A conduit about 35 mm across leads a cable and an air hose from a robot's wrist to its gripper in a high, free loop. It needs a support where it leaves the wrist.

- Mounting face: flat, on a cast aluminium lever, with two M8 threads 16 mm deep. Take the first as the origin; seen from behind, through the lever, the second is 32 mm to the right and 6 mm lower.
- The conduit's centre passes (9, 117) and then (49, 257), right and up in mm in the same view, 10 to 16 mm in front of the mounting face, and is tied to the support at both points. The loop then bends to the right and passes (126, 342), level with the mounting face.
- The loop weighs about 1.5 kg. Allow 50 N in any direction at the upper point during hard stops.
- The conduit must not chafe, and the loop must not start to swing.
- Dusty hall; 120 a year.

A flat plate reaches both tie points, so nothing has to be bent. I cut it by laser from 8 mm S235, with two 9 mm holes for M8 screws.

Its left edge follows the conduit's line, and the conduit is strapped along it. On a plain edge nothing keeps the straps in place: an upward pull can slide them to the narrow end and off. So the plate has a slot of 5 x 12 mm beside each tie point, 8 mm in from the left edge and along it, for the strap to pass through. The plate is widest round the screws and narrows to about 33 mm at the upper tie point, as the bending moment falls. Sideways is the weak direction: 50 N at 250 mm gives 12.5 N m, about 20 MPa just above the screws; beside the lower slot, 146 mm below the load, it is 18 MPa. The top moves about 0.6 mm. That is stiff enough to keep the loop quiet.

The corners are rounded, and the long sides bend in R200 curves. All edges are broken after cutting, since the conduit lies against one. The plate is blackened.

With a square top, the top left corner would stand about 7 mm in the way of the conduit, which bends right over it and would chafe there. So the left edge turns away to the right in an R60 curve from the upper tie point. The conduit bends less tightly than that: it leaves the edge there, and passes the top with about 9 mm to spare.

CAD program (CadQuery, mm):

```python
"""Conduit holder, seen from the lever's side. The first thread, the brief's origin, is at (194, 128); the face at z = 8 lies on the lever."""

import math
import cadquery as cq

CLEAR = {3: 3.4, 4: 4.5, 5: 5.5, 6: 6.6, 8: 9, 10: 11, 12: 13.5, 16: 17.5, 24: 26}


def outline(points):
    """A closed outline from corners (x, y, radius)."""
    spots, ends = [cq.Vector(px, py) for px, py, _ in points], []
    for k, (_, _, r) in enumerate(points):
        here = spots[k]
        a, b = (spots[k - 1] - here).normalized(), (spots[(k + 1) % len(spots)] - here).normalized()
        half = a.getAngle(b) / 2
        back = r / math.tan(half)
        ends.append((here + a * back, here + (a + b).normalized() * (r / math.sin(half) - r), here + b * back))
    path = cq.Workplane("XY").moveTo(ends[-1][2].x, ends[-1][2].y)
    for start, middle, end in ends:
        path = path.lineTo(start.x, start.y).threePointArc((middle.x, middle.y), (end.x, end.y))
    return path.close()


HOLDER_SCREWS = [(194, 128), (226, 122)]
HOLDER_T, HOLDER_TOP = 8, (285, 400)
STRAP_SLOTS, STRAP_SLANT = [(228, 237), (270, 377)], 73.3  # beside the tie points, along the left edge

x, y = HOLDER_TOP

# The R60 curve turns the left edge out of the conduit's way
result = (
    outline([(170, 108, 24), (238, 92, 24), (256, 210, 200), (x + 18, y + 20, 7), (x - 19, y, 60), (212, 220, 200)])
    .extrude(HOLDER_T)
    .cut(cq.Workplane("XY").pushPoints(HOLDER_SCREWS).circle(CLEAR[8] / 2).extrude(HOLDER_T))
    .cut(cq.Workplane("XY").pushPoints(STRAP_SLOTS).slot2D(12, 5, STRAP_SLANT).extrude(HOLDER_T))
)
```
